In a loader's bracket, this side wall is the datum that keeps a vertical ram upright, and 120 are built a year. Heights are from the base plate it stands on, other positions from the rail's centreline: two guide blocks (44 mm wide, M5 on 36 high x 32) sit at 43 and 219, with grease ports at 75 and 187, and a rail clamp (M5 on 56 x 32, air port in its middle) at 131; the front wall bears 65 mm ahead and the rear wall 85 mm behind, both 265 high. A stop bar lies inside, 35 to 83 mm behind, and outside, a chain support has holes 36 ahead and 76 behind, at 186 and 221. An emergency stop puts 4 kN square to the wall at a block, and grease and air must be reachable from outside.

As the datum, this wall needs one true face for the blocks and one edge to push them against. I mill it from S235 bright flat, at least 31 mm thick, down to a wall of 150 x 265 x 25 mm. A seat as wide as the blocks stands 2 mm proud, so only that strip of the inner face has to be accurate. Along its front edge runs a shoulder, 6 mm wide and 4 mm above the seat, which sets both blocks in line.

The block screws are sunk to leave 15 mm under their heads. A 20 mm M5 then enters the block by 5 of its 6 mm of thread. Four of them share 4 kN, 1 kN each.

Grease nipples sit in wells 18 mm wide and 12 deep, with 4 mm passages down to the ports. A 14 mm hole opens the clamp's air port.

The edges have blind M8 threads for walls and base. Two reamed 6 mm holes underneath take dowels, which fix the wall's place and direction on its base. What keeps it from leaning is its lower edge, so I mill that square to the seat and the shoulder.

CAD program (build123d, mm):

```python
"""Left cheek, seen from outside.

x runs forward from the ram's axis, which lies 20 behind the rail's centreline; y is the height above the base plate;
z runs outward from the inner face beside the seat.
"""

import math
from typing import NamedTuple
from build123d import *

DOWN = (0, 0, -1)
BACK = (0, 1, 0)
PITCH = {5: 0.8, 6: 1, 8: 1.25, 10: 1.5, 12: 1.75, 16: 2}  # ISO 261 coarse
CLEARANCE = {5: 5.5, 6: 6.6, 8: 9, 10: 11}  # ISO 273 medium
COUNTERBORE = {5: 10, 6: 11, 8: 14, 10: 18}  # for ISO 4762 heads
DRILL_POINT = 0.3  # height of a 118 degree point, in diameters
DOWEL_D = 6
GUIDE_H = 30
GUIDE_W = 44
GUIDE_HOLES = (36, 32)
GREASE_PORT = 32
GREASE_BORE = 4
GREASE_WELL, WELL_DEPTH, NIPPLE_THREAD = 18, 12, 8  # for a nipple DIN 71412 A M6; the well takes a coupler of 15
RAM_S = 100
SEAT_DEPTH = 3
SEAT = RAM_S / 2 - SEAT_DEPTH
Z_RAIL_Y = -20
TOWER_H = 265
CHEEK_T = 25
CHEEK_Y = (-85, 65)
CHEEK_PAD, CHEEK_RIB = 2, (6, 4)  # the blocks' raised seat, and the shoulder that sets the left pair upright
CHEEK_X = SEAT + GUIDE_H + CHEEK_PAD
WALL_SCREW_X = 88
FRONT_SCREW_H = (24, 116, 201)
BACK_SCREW_H = (50, 130, 210)
CHEEK_FEET, CHEEK_DOWELS = (-57, 25), (-73, 55)
Z_BLOCK_H = (43, 219)
CLAMP_SCREWS = (56, 32)
CLAMP_H = sum(Z_BLOCK_H) / 2
CLAMP_PORT_D = 14
BAR_SCREWS = [(46, 23), (26, 80), (26, 187), (46, 241)]
UPRIGHT_H = (171, 446)
UPRIGHT_ARM = 65
UPRIGHT_SCREWS = (112, 35)


class Holes(NamedTuple):
    """Like holes: their mouths, and the way in which they run into the piece."""
    kind: str
    d: float
    depth: float
    at: list
    way: tuple = DOWN
    blind: bool = False
    pitch: float = 0
    head: tuple = ()  # counterbore: diameter, depth
    sink: float = 0  # countersink
    slot: tuple = ()  # from one end's centre to the other's

    @property
    def core(self):
        return round(self.d - {"tap": self.pitch - 0.001, "ream": 0.2}.get(self.kind, 0), 1)

    @property
    def drilled(self):
        return self.depth + 3 * self.pitch * self.blind


def plain(d, depth, at, way=DOWN, **more):
    return Holes("drill", d, depth, at, way, **more)


def tapped(m, depth, at, way=DOWN, blind=False, pitch=0):
    return Holes("tap", m, depth, at, way, blind, pitch or PITCH[m])


def reamed(d, depth, at, way=DOWN, blind=False):
    return Holes("ream", d, depth, at, way, blind)


def counterbored(m, depth, grip, at, way=DOWN, slot=()):
    return plain(CLEARANCE[m], depth, at, way, head=(COUNTERBORE[m], depth - grip), slot=slot)


def grease_holes(at, depth, well=0):
    """The nipple's thread, sunk in a well if it has one, and the passage down to a block's port."""
    return {"grease passages": plain(GREASE_BORE, depth, at, head=(GREASE_WELL, well) if well else ()),
            "nipples": tapped(6, NIPPLE_THREAD, [(x, y, z - well) for x, y, z in at], blind=True)}


def row(pitch, count, middle=0):
    return [middle + pitch * (k - (count - 1) / 2) for k in range(count)]


def pair(pitch, middle=0):
    return row(pitch, 2, middle)


def grid(pitches, z, x=0, y=0):
    return [(u, v, z) for u in pair(pitches[0], x) for v in pair(pitches[1], y)]


def drill(*sets):
    """Cuts sets of holes in the part that is being built."""
    for h in sets:
        if h.slot:
            for d, depth in ((h.d, h.depth), h.head):
                with BuildSketch(Plane.XY.offset(h.at[0][2]), mode=Mode.PRIVATE) as slots:
                    with Locations(*[p[:2] for p in h.at]):
                        SlotCenterToCenter(math.hypot(*h.slot), d, rotation=90 * bool(h.slot[1]))
                extrude(slots.sketch, -depth, mode=Mode.SUBTRACT)
            continue
        with Locations(*[Plane(p, z_dir=-Vector(h.way)) for p in h.at]):
            if h.head:
                CounterBoreHole(h.d / 2, h.head[0] / 2, h.head[1], h.depth)
            elif h.sink:
                CounterSinkHole(h.d / 2, h.sink / 2, h.depth, 90)
            else:
                Hole(h.d / 2, h.depth)
            if h.blind:
                Hole(h.core / 2, h.drilled)
                with Locations((0, 0, -h.drilled)):
                    Cone(0, h.core / 2, DRILL_POINT * h.core, align=(Align.CENTER, Align.CENTER, Align.MAX), mode=Mode.SUBTRACT)


def slab(xs, ys, zs, mode=Mode.ADD):
    with Locations(tuple(sum(span) / 2 for span in (xs, ys, zs))):
        Box(*(abs(b - a) for a, b in (xs, ys, zs)), mode=mode)


Z_NIPPLE_H = (Z_BLOCK_H[0] + GREASE_PORT, Z_BLOCK_H[1] - GREASE_PORT)
UPRIGHT_SCREW_H = pair(UPRIGHT_SCREWS[1], UPRIGHT_H[0] + UPRIGHT_ARM / 2)


def cheek_holes(s):
    """s is 1 for the right cheek and -1 for the left; each is drawn as seen from outside."""
    t, rail, inner = CHEEK_T, s * Z_RAIL_Y, WALL_SCREW_X - CHEEK_X
    return {"blocks": counterbored(5, t + CHEEK_PAD, 15, [p for h in Z_BLOCK_H for p in grid(GUIDE_HOLES[::-1], t, rail, h)] + grid(CLAMP_SCREWS[::-1], t, rail, CLAMP_H)),
            "clamp air": plain(CLAMP_PORT_D, t + CHEEK_PAD, [(rail, CLAMP_H, t)]),
            **grease_holes([(rail, h, t) for h in Z_NIPPLE_H], t + CHEEK_PAD, WELL_DEPTH),
            "stop bar": counterbored(6, t, 15, [(s * y, h, t) for y, h in BAR_SCREWS]),
            "front": tapped(8, 13, [(s * CHEEK_Y[0], h, inner) for h in FRONT_SCREW_H], (s, 0, 0), blind=True),
            "back": tapped(8, 13, [(s * CHEEK_Y[1], h, inner) for h in BACK_SCREW_H], (-s, 0, 0), blind=True),
            "feet": tapped(8, 17, [(s * y, 0, t / 2) for y in CHEEK_FEET], BACK, blind=True)}


LEFT_CHEEK_HOLES = cheek_holes(-1) | {
    "dowels": reamed(DOWEL_D, 12, [(-y, 0, CHEEK_T / 2) for y in CHEEK_DOWELS], BACK, blind=True),
    "upright": tapped(6, 12, [(y, h, CHEEK_T) for y in pair(UPRIGHT_SCREWS[0]) for h in UPRIGHT_SCREW_H], blind=True)}
BLOCK_SEAT_Y = pair(GUIDE_W, Z_RAIL_Y)
CHEEK_RIB_Y = (BLOCK_SEAT_Y[0] - CHEEK_RIB[0], BLOCK_SEAT_Y[0])
s = -1
holes = LEFT_CHEEK_HOLES

with BuildPart() as plate:
    slab([s * y for y in CHEEK_Y], (0, TOWER_H), (0, CHEEK_T))
    slab([s * y for y in BLOCK_SEAT_Y], (0, TOWER_H), (-CHEEK_PAD, 0))
    if s < 0:
        slab([s * y for y in CHEEK_RIB_Y], (0, TOWER_H), (-CHEEK_PAD - CHEEK_RIB[1], 0))
    drill(*holes.values())

result = plate.part
```
